An antenna mast is bolted through the top of a thin plastic canopy, and a knock on it could crack the skin. Put something under the skin to prevent that.

The mast's axis is the datum. The canopy is 2 mm ASA, flat inside over a 41 mm circle. The mast's base stands on it with an 18 mm flange. An M6 stud comes through and extends 11 mm below the skin's inner face; its lock nut is 6 mm high and 10 mm across flats. The antenna's cable passes through a grommet 15 mm from the axis, whose 9.4 mm flange stands 2 mm below the skin. The cable should not have to be unthreaded to remove your part.

Design for 30 N sideways, 77 mm above the canopy. The satellite receiver has a compass. It is damp in there. 150 a year.

The knock makes 30 N × 77 mm = 2.3 N m. The base's flange presses down on the plastic at its edge, 9 mm from the axis, and the nut presses up on the other side. Under the nut alone, with a 5 mm radius, the two edges are 14 mm apart and each would press with about 165 N. A 38 mm disc moves the lower edge out to 19 mm, which makes 28 mm, and cuts the force to about 83 N. It also stays 1.5 mm inside the flat area.

5052 aluminium does not disturb the compass, and anodising suits the damp. The disc is laser cut from 3 mm sheet. With the 6 mm nut on, 2 mm of stud still shows.

The centre hole is 6.6 mm. An 11 mm slot clears the grommet's flange and runs out through the edge, so the plate comes away with the cable in place. The slot starts 9.5 mm from the axis, outside the nut's corners.

The model, in CadQuery:

```python
"""Mast plate."""

import cadquery as cq

CLEAR = {3: 3.4, 4: 4.5, 6: 6.6}  # ISO 273 medium holes
GROMMET_OFF = 15
GROMMET_D = 7
MAST_PLATE_D, MAST_PLATE_T = 38, 3  # spreads a knock on the mast over the canopy's flat area

result = (
    cq.Workplane("XY")
    .circle(MAST_PLATE_D / 2)
    .circle(CLEAR[6] / 2)
    .extrude(MAST_PLATE_T)
    .pushPoints([(2 * GROMMET_OFF, 0)])
    .slot2D(2 * GROMMET_OFF + GROMMET_D + 4, GROMMET_D + 4)
    .cutBlind(MAST_PLATE_T)
)
```
